- Fixed conductor in a surge protector's terminal: a wire is clamped to its rear face, and a plug socket is welded to its front.
- Datum: rail middle, measured outwards along the strip; mm.
- Housing seat for the inner end: 24.0 to 29.6, about 14.9 wide.
- Socket foot: 2.4 x 4.8, centred at 26.8, 2 to one side.
- Screw axis at 35.3, in front of the strip. A steel frame 9 wide inside passes round the strip, and its floor presses the wire forwards over a length of 6 to 8.
- Two steel feet, 1.5 thick and 11.6 apart over their outsides, press back on the front face, centred on the screw.
- Depth for the strip: 2.4, set by its seats.
- Clamp force 2,000 N, at worst 3,500 N; surge 40 kA, 8/20 µs.
- 200,000 a year.

Clamping sets the section, not current: the wire bends the tongue between two feet. Hard brass C260 conducts well enough and is much stronger than soft copper. A flat blank also suits a die at this volume, followed by tin plating.

The foot is 14.4 x 5 mm and fits the seat with about 0.25 mm a side. The tongue is 7.6 mm wide, so it passes inside the 9 mm frame, and it ends at 41.5 mm, beyond the outer steel foot at 41.1 mm.

At 2,000 N the bending moment is 1,000 x (4.3 - 2) = 2,300 N mm if the wire is pressed over 8 mm and the feet bear on their inner edges. Over 6.1 mm³ at a groove that is about 380 MPa. Pressed over 6 mm, with the feet bearing at their middles, it nears 580 MPa, so this needs a test. At 3,500 N the strip will probably take a set.

Six coined grooves, 0.2 mm deep, grip the wire.

The part in build123d (millimetres):

```python
"""Pole strip. Lies flat: y away from the rail's middle, z forward from the face that the wire is pressed on."""

from build123d import *

SCREW_Z = 35.3
STRIP_T = 2.4
STRIP_W = 7.6
STRIP_TOP = 41.5
FOOT_W, FOOT_Z0, FOOT_Z1 = 14.4, 24.3, 29.3
SERRATIONS, SERRATION_L, SERRATION_W, SERRATION_H = [SCREW_Z + 1.4 * k for k in range(-2, 4)], 4.2, 0.6, 0.2


def outline(corners, mode=Mode.ADD):
    """A polygon whose corners are (x, y) or (x, y, radius)."""
    face = Face(Wire.make_polygon([c[:2] for c in corners]))
    for x, y, radius in (c for c in corners if len(c) == 3):
        face = face.fillet_2d(radius, [face.vertices().sort_by_distance((x, y, 0))[0]])
    add(face, mode=mode)


def strip_corners(poles):
    """Outline of a terminal strip: a foot, and a tongue at each pole."""
    left, right = min(poles) - FOOT_W / 2, max(poles) + FOOT_W / 2
    tongues = [(x + s * STRIP_W / 2, z) for x in poles for s, z in ((1, FOOT_Z1), (1, STRIP_TOP), (-1, STRIP_TOP), (-1, FOOT_Z1))]
    return [(x, z, STRIP_T / 2) for x, z in [(left, FOOT_Z1), (left, FOOT_Z0), (right, FOOT_Z0), (right, FOOT_Z1)] + tongues]


poles = (0,)

with BuildPart() as strip:
    with BuildSketch():
        outline(strip_corners(poles))
    extrude(amount=STRIP_T)
    with BuildSketch(), Locations([(x, y) for x in poles for y in SERRATIONS]):      # coined grooves that grip the wire
        Rectangle(SERRATION_L, SERRATION_W)
    extrude(amount=SERRATION_H, mode=Mode.SUBTRACT)

result = strip.part
```
